Eight clamps press a framed air filter on its seat, so that no air passes round it. They are reached from behind when the filter is changed.

Datum: the seat's rear face and the filter's edge.

- Filter: 38 mm deep, with a 15 mm wide frame round its pleats, which must not be touched.
- Gasket between filter and seat: foam, 8 mm free, to be squeezed by 25 to 40% whatever the fitter's strength.
- Seat: M5 studs, 12 mm long, stand 16 mm outside the filter's edge.
- Space: 30 mm outward from the filter's edge at the tightest place.
- Load: the gasket pushes back with about 130 N for each clamp.
- The clamp should not turn while its nut is tightened.
- Dry air, indoors.
- 8,000 a year.

The squeeze must not depend on the fitter, so the clamp is a Z whose foot lands on the seat. Its hook stands 43.4 mm up: 38 for the filter and 5.4 for the gasket, a nominal squeeze of 32.5%.

The hook laps 13 mm over the frame and stops 2 mm short of the pleats. The upright passes 2 mm from the filter's side and is 30 mm wide, so its corner meets the frame after about 8° and the clamp turns no further. The 5.5 mm hole lies 11 mm from the upright, which leaves room for a socket.

With the load midway on the lap, 22.5 mm from the stud, the section through the hole sees 130 x 22.5 / (24.5 x 2.66² / 6) = 101 MPa. DC01 steel yields at 140 MPa or more, so 2.66 mm is thick enough.

At 8,000 a year a progressive die pays. The clamps are then tumbled and zinc plated.

The model, in CadQuery:

```python
"""Filter clamp.

The origin is the stud's axis on the seat's rear face. Z points away from the seat, and the filter's edge is at x = 16.
"""

import cadquery as cq

FILTER_D = 38
FILTER_RIM = 15
GASKET_SET = 5.4
CLAMP_T = 2.66  # bent at a radius of one thickness
CLAMP_W = 30
CLAMP_REACH = 16

x, h = CLAMP_REACH - 2, GASKET_SET + FILTER_D
end = CLAMP_REACH + FILTER_RIM - 2

clamp = (
    cq.Workplane("XZ")
    .polyline([
        (-10, 0),
        (x, 0),
        (x, h),
        (end, h),
        (end, h + CLAMP_T),
        (x - CLAMP_T, h + CLAMP_T),
        (x - CLAMP_T, CLAMP_T),
        (-10, CLAMP_T),
    ])
    .close()
    .extrude(CLAMP_W / 2, both=True)
)

# Inside and outside of each bend
for corner, radius in [
    ((x - CLAMP_T, 0, CLAMP_T), CLAMP_T),
    ((x, 0, 0), 2 * CLAMP_T),
    ((x, 0, h), CLAMP_T),
    ((x - CLAMP_T, 0, h + CLAMP_T), 2 * CLAMP_T),
]:
    clamp = clamp.edges("|Y").edges(cq.selectors.NearestToPointSelector(corner)).fillet(radius)

result = clamp.faces("<Z").workplane(origin=(0, 0, 0)).hole(5.5)
```
